A lamp inside the timer shows whether its contact has switched, and this piece brings the light to the face. It also closes the hole: the circuit behind is at mains potential and a finger may press on the outer end.

All depths are in mm behind the face of the front plate. The plate is flame-retardant PC-ABS, 1.6 thick, with a plain round hole of 2.4. The lamp sits on a board at depth 7.1, in line with the hole; leave 1 above the board for it. Around the hole there is free room to radius 2.5 behind the plate.

You are fitted from behind, by hand, before the plate goes into the case, and must stay put without glue. Nothing may stand proud of the face. Temperature -20 to +60 °C. The yearly need is 200,000.

Clear, flame-retardant polycarbonate guides the light and insulates. A polished mould gives the surfaces their finish.

The pipe is a 2.2 mm rod, 5.8 mm long. It ends flush with the face and 1.3 mm above the board, which leaves the lamp its room.

Glue is ruled out, so the part in the hole is a hexagon, 2.6 mm over its corners. The 2.4 mm hole crushes each corner by 0.1 mm over a length of 1.1 mm. Six small corners need less force than a full ring of interference, and they forgive a hole that varies a little.

A collar 3.4 mm across and 1 mm thick stops against the plate's back. It sets the depth, keeps the pipe from coming out forwards, and carries the gate and parting line out of sight. The outer end is slightly tapered so that it finds the hole.

CAD program (OpenSCAD, mm):

```openscad
// Light pipe.

$fn = 96;

PLAY = 0.1;
PLATE_T = 1.6;
PIPE_D = 2.4;
PIPE_L = 5.8;

eps = 0.01;
r = PIPE_D / 2 - PLAY;

module pipe() {
    rotate_extrude()
        polygon([
            [0, 0], [0, -PIPE_L], [r - PLAY, -PIPE_L],
            [r, -PLATE_T - 1], [r + 0.6, -PLATE_T - 1], [r + 0.6, -PLATE_T],
            [r, -PLATE_T], [r, -0.5], [r - PLAY, 0]
        ]);

    // the corners are crushed in the plate's hole
    translate([0, 0, -PLATE_T - eps])
        cylinder(r = PIPE_D / 2 + PLAY, h = PLATE_T - 0.5 + eps, $fn = 6);
}

pipe();
```
